Two push buttons for staff sit in a pocket on top of a robot's head. A lid keeps guests' hands and drips off them. Datum: the hinge axis, 3 mm above the flat top; distances run forward from it.

- The pocket reaches from 4 to 45 mm forward and 46 to each side. The buttons end 16 mm below the flat top.
- Fixed lugs stand on the axis from 42.3 to 50 mm each side of the middle, and reach 2.6 mm to its front and rear.
- Two 2 mm pins come through the lugs and reach inward to 34 mm from the middle.
- The flat top goes on to about 75 mm forward, and over 150 mm behind the axis. A finger hollow, 27 wide, lies in its middle from 43 mm on.
- Staff open the lid with one finger, and it stays open by itself.
- A hand leaning on it must not press the buttons.
- 2,000 a year.

The lid is a 2.5 mm ABS plate, 67 long and 100 wide, which covers the pocket with nearly 4 mm or more to spare. Only at the two cut-back rear corners does it barely reach the pocket's edge, with 0.2 mm to spare, over 20 mm from the buttons. It is moulded, because knuckles and feet then come with the plate.

Two knuckles, 5 mm round and 12 long, sit between the lugs. Their 2.2 mm bores are drilled 9 mm deep from the outer ends, so the lid turns freely on the 2 mm pins, which are pressed fast into the lugs, and no slide is needed. The rear corners are cut back by 3.5 mm to clear the lugs.

Under the front part stand two feet, 6 mm high, 57 mm from the axis and 18 to 42 mm off the middle. There they land on the flat top, beyond the pocket and beside the finger hollow. They carry a leaning hand past the buttons, and hold the lid at 5.6°. Its front edge then stands about 7 mm clear, enough for a finger with the hollow below.

Opened, the lid swings through 177° and lies back on the head by its own weight.

The part in CadQuery (millimetres):

```python
"""Service lid. A flap over the two push buttons. Its hinge's axis lies at the origin, in its top face."""

import math
import cadquery as cq

DRAFT = 1
LEAST_DRAFT = 0.6  # the feet's broad faces lean by this
LID_X, LID_Y, LID_T = (-224, -157), 50, 2.5
LID_PIN = (2, 16)
KNUCKLE_Y = (30, 42)
LID_FOOT_ARM, LID_FOOT_Y, LID_FOOT_H, LID_FOOT_T = 57, (18, 42), 6, 1.5


def tan(degrees):
    return math.tan(math.radians(degrees))


LID_BORE, LID_BORE_L = LID_PIN[0] + 0.2, 9

length, notch = LID_X[1] - LID_X[0], KNUCKLE_Y[1]


def outline(i):
    """The lid's outline, moved inward by a distance."""
    edge = [
        (-length + i, -LID_Y + i),
        (-LID_T - 1 - i, -LID_Y + i),
        (-LID_T - 1 - i, -notch + i),
        (-i, -notch + i),
    ]
    edge += [(x, -y) for x, y in edge[::-1]]
    return cq.Sketch().polygon(edge + edge[:1]).vertices("<X").fillet(8 - i)


plate = (
    cq.Workplane("XY")
    .placeSketch(
        outline(LID_T * tan(DRAFT)).moved(cq.Location(cq.Vector(0, 0, -LID_T))),
        outline(0),
    )
    .loft(ruled=True)
)

# Round the lid's axis, which lies at the origin.
knuckle = (
    cq.Workplane("XZ", origin=(0, notch, 0))
    .circle(LID_T)
    .extrude(notch - KNUCKLE_Y[0])
)

# its feet
foot_l = LID_FOOT_Y[1] - LID_FOOT_Y[0]
foot = (
    cq.Workplane("XY", origin=(-LID_FOOT_ARM, sum(LID_FOOT_Y) / 2, 1 - LID_T))
    .rect(LID_FOOT_T, foot_l)
    .workplane(offset=-(LID_FOOT_H + 1))
    .rect(LID_FOOT_T - 2 * (LID_FOOT_H + 1) * tan(LEAST_DRAFT), foot_l - LID_FOOT_H)
    .loft(ruled=True)
)

bore = (
    cq.Workplane("XY", origin=(0, notch, 0))
    .polyline([
        (0, 1),
        (LID_BORE / 2, 1),
        (LID_BORE / 2, -LID_BORE_L),
        (0, -LID_BORE_L - LID_BORE / 2 * tan(31)),
    ])
    .close()
    .revolve(360, (0, 0, 0), (0, 1, 0))
)

result = (
    plate
    .union(foot)
    .union(foot.mirror("XZ"))
    .union(knuckle, clean=False)
    .union(knuckle.mirror("XZ"), clean=False)
    .cut(bore, clean=False)
    .cut(bore.mirror("XZ"), clean=False)
)
```
